Design the propeller that turns anticlockwise, seen from above, on a small ducted quadcopter: it must give 0.9 N of lift at 50,000 rpm from no more than 6.4 mN m. It pushes onto a plain steel shaft of 0.987 to 0.992 mm and rests on a 3 mm boss; from that boss the shaft stands up 7.4 mm, the 13.5 mm motor bell lies 1.1 mm below, and the surrounding duct has a bore radius of 20.7 mm. It will strike furniture, is replaced often, and 60,000 are needed a year.

Blades that hit furniture should bend before they snap, and spares must be cheap, so the propeller is moulded in nylon in one piece.

A diameter of 40 mm leaves 0.7 mm to the duct. Four blades give the area for 0.9 N without more speed. Their pitch falls from about 32 degrees near the hub to 18 degrees at 17 mm radius. Measured square to the blade, they thin at mid-chord from 0.85 mm near the hub to 0.77 mm at the tip, and taper to about 0.35 mm at the trailing edge, which is as thin as the mould fills. At 50,000 rpm a blade of constant section would see 1,130 kg/m³ x (5,236 rad/s)² x (0.020² - 0.005²) m² / 2 = 5.8 MPa at the hub.

The bore is 0.96 mm (+0.01/-0.05) over 5.5 mm, at least 0.017 mm tight. Full torque asks for 6.4 / 0.495 = 13 N of friction, to be tested after the nylon has relaxed. The 10 mm hub is cored from below to walls of about 1 mm.

The model, in build123d:

```python
"""Propeller CCW. z points up; the foot that rests on the motor's boss is at z = 17."""

from functools import cache
from build123d import *

BOTTOM = (Align.CENTER, Align.CENTER, Align.MIN)
PROP_D, HUB_D, HUB_WALL, HUB_FLAT_D, HUB_FLAT_H, BOSS_D = 40, 10, 1, 4, 0.25, 3.2
BOSS_Z, HUB_Z, WAIST_Z, GRIP_TOP, DOME_Z, PROP_TOP = 17, 18.4, 21, 22.8, 24.2, 27.5
SHAFT_D, PROP_RELIEF_D = 1, 1.2
GROUND_D = SHAFT_D - 0.01
GRIP_D = GROUND_D - 0.03
BLADE = [(2.6, -2.1, 19, 3, 23.3, 0.4, 1.2), (5.6, -1.7, 19.1, 5.1, 23.3, 0.55, 1), (9, -1.2, 19.2, 6.2, 22.9, 0.6, 0.9),
         (13, -0.6, 19.4, 6.2, 22.2, 0.5, 0.85), (17, -0.2, 19.7, 5.3, 21.5, 0.4, 0.8), (20.5, 0.1, 19.8, 3.4, 20.7, 0.2, 0.8)]
BLADE_SECTION = [(0, 0.5), (0.15, 0.9), (0.5, 1), (0.85, 0.95), (1, 0.7)]  # shares of chord and thickness, from the tapered tail to the round nose; as thin as the mould fills


def blade_points(row):
    """Trailing edge, middle and leading edge of a blade's camber line."""
    _, y0, z0, y1, z1, camber, _ = row
    return (y0, z0), ((y0 + y1) / 2, (z0 + z1) / 2 + camber), (y1, z1)


@cache
def make_propeller_ccw():
    with BuildPart(mode=Mode.PRIVATE) as blade:
        for row in BLADE:
            camber, thick = Edge.make_spline([Vector(p) for p in blade_points(row)]), row[-1]
            with BuildSketch(Plane.YZ.offset(row[0])):
                with BuildLine():
                    back, face = (Spline(*[camber @ along + Vector(0, side * share * thick / 2) for along, share in BLADE_SECTION]) for side in (1, -1))
                    Line(back @ 0, face @ 0)
                    ThreePointArc(back @ 1, camber @ 1 + Vector(BLADE_SECTION[-1][1] * thick / 3, 0), face @ 1)
                make_face()
        loft()
        Cylinder(PROP_D / 2, PROP_TOP, align=BOTTOM, mode=Mode.INTERSECT)
    with BuildPart() as prop:
        with PolarLocations(0, 4):
            add(blade.part)
        with BuildSketch(Plane.XZ):
            with BuildLine():
                skirt = Polyline((HUB_FLAT_D / 2, PROP_TOP - HUB_FLAT_H), (HUB_FLAT_D / 2 - 0.1, PROP_TOP), (0, PROP_TOP), (0, HUB_Z), (HUB_D / 2 - 0.06, HUB_Z), (HUB_D / 2, WAIST_Z), (HUB_D / 2 - 0.05, DOME_Z - 0.6))
                TangentArc(skirt @ 1, skirt @ 0, tangent=skirt % 1)
            make_face()
        revolve(axis=Axis.Z)
        with BuildSketch(Plane.XZ):  # cored from below
            with BuildLine():
                core = Polyline((BOSS_D / 2 + 0.15, PROP_TOP - HUB_WALL - HUB_FLAT_H), (BOSS_D / 2, HUB_Z), (HUB_D / 2 - HUB_WALL - 0.1, HUB_Z), (HUB_D / 2 - HUB_WALL - 0.2, DOME_Z - 0.6))
                TangentArc(core @ 1, core @ 0, tangent=core % 1)
            make_face()
        revolve(axis=Axis.Z, mode=Mode.SUBTRACT)
        with Locations((0, 0, BOSS_Z)):
            Cone(BOSS_D / 2 - 0.1, BOSS_D / 2, HUB_Z - BOSS_Z, align=BOTTOM)
            Cylinder(GRIP_D / 2, PROP_TOP, align=BOTTOM, mode=Mode.SUBTRACT)
            Cone(GRIP_D / 2 + 0.2, GRIP_D / 2, 0.3, align=BOTTOM, mode=Mode.SUBTRACT)
        with Locations((0, 0, GRIP_TOP)):
            Cone(PROP_RELIEF_D / 2 - 0.07, PROP_RELIEF_D / 2, PROP_TOP - GRIP_TOP, align=BOTTOM, mode=Mode.SUBTRACT)
    return prop.part


result = make_propeller_ccw()
```
